The housing of a leg drive on a walking robot is open at the back, where a technician screws cables to a circuit board; this part closes it afterwards, while the cables leave through the housing's side. From the flat rear rim, 94 mm across, a bore of 89 mm runs 6.5 mm in and then steps down to 87, and two radial M3 threads with 4 mm set screws pass through its wall 3.6 mm from the rim, 120° apart. It must keep out dust and take knocks, stay clear of terminals that reach to 2.9 mm below the rim in the middle, and stand no more than 6 mm out, because the robot's hand swings past; 400 are needed a year.

The cables are already connected when this goes on, so it should slide in without turning. I give it a plain spigot of 88.96 mm, 0.04 under the bore, and 6.2 mm long, so that the rim seats before the spigot meets the step.

The two set screws bear in a groove 3.2 mm wide at 3.6 mm from the rim. Its floor is at 87 mm, which a 4 mm screw reaches with its outer end about flush with the housing. The spigot is a ring with an 81.6 mm bore, so 2.7 mm of wall remains under the groove and the terminals have the whole middle free.

The disc is 2 mm thick at its centre and 3 mm further out, with a raised ring that stands 4.5 mm from the rim, inside the 6 allowed. It is turned from 7075 bar: spigot and groove first, then the outer face while it is held by the spigot. Anodising protects it from scuffs.

CAD program (CadQuery, mm):

```python
"""Large drive lid: a closed cap that slides into the back of the housing on a grooved spigot. z = 0 is the housing's rim, and +z runs into the housing."""

import cadquery as cq

SLIP = 0.04
LEAD_IN = 0.3
BOARD = 46
LID_THICK = 2
DRUM_SPIGOT = 6.2
DRUM_SCREW_Z = 3.6

DIAMETER = 100
STATOR = 85
SKIRT = 3.7         # wall of the lid's spigot

thread = max(STATOR + 4, BOARD + 5)
tail = min(DIAMETER, thread + 5)


def half_section(corners):
    """The half section of a turned piece from (diameter, z)."""
    return cq.Workplane("XZ").polyline([(d / 2, z) for d, z in corners]).close()


inside, spigot = thread - 2 * SKIRT, thread - SLIP
high, low = DRUM_SCREW_Z + 1.6, DRUM_SCREW_Z - 1.6
skirt = [(inside, DRUM_SPIGOT), (spigot - 2 * LEAD_IN, DRUM_SPIGOT), (spigot, DRUM_SPIGOT - LEAD_IN),
         (spigot, high), (thread - 2, high), (thread - 2, low), (spigot, low), (spigot, 0)]
face = [(tail, -0.5), (tail - 8, -LID_THICK - 1), (74, -LID_THICK - 1), (71, -4.5), (64, -4.5), (60, -LID_THICK), (0, -LID_THICK), (0, 0)]

lid = half_section([(inside, 0), *skirt, (tail, 0), *face]).revolve(360, (0, 0, 0), (0, 1, 0))

result = lid
```
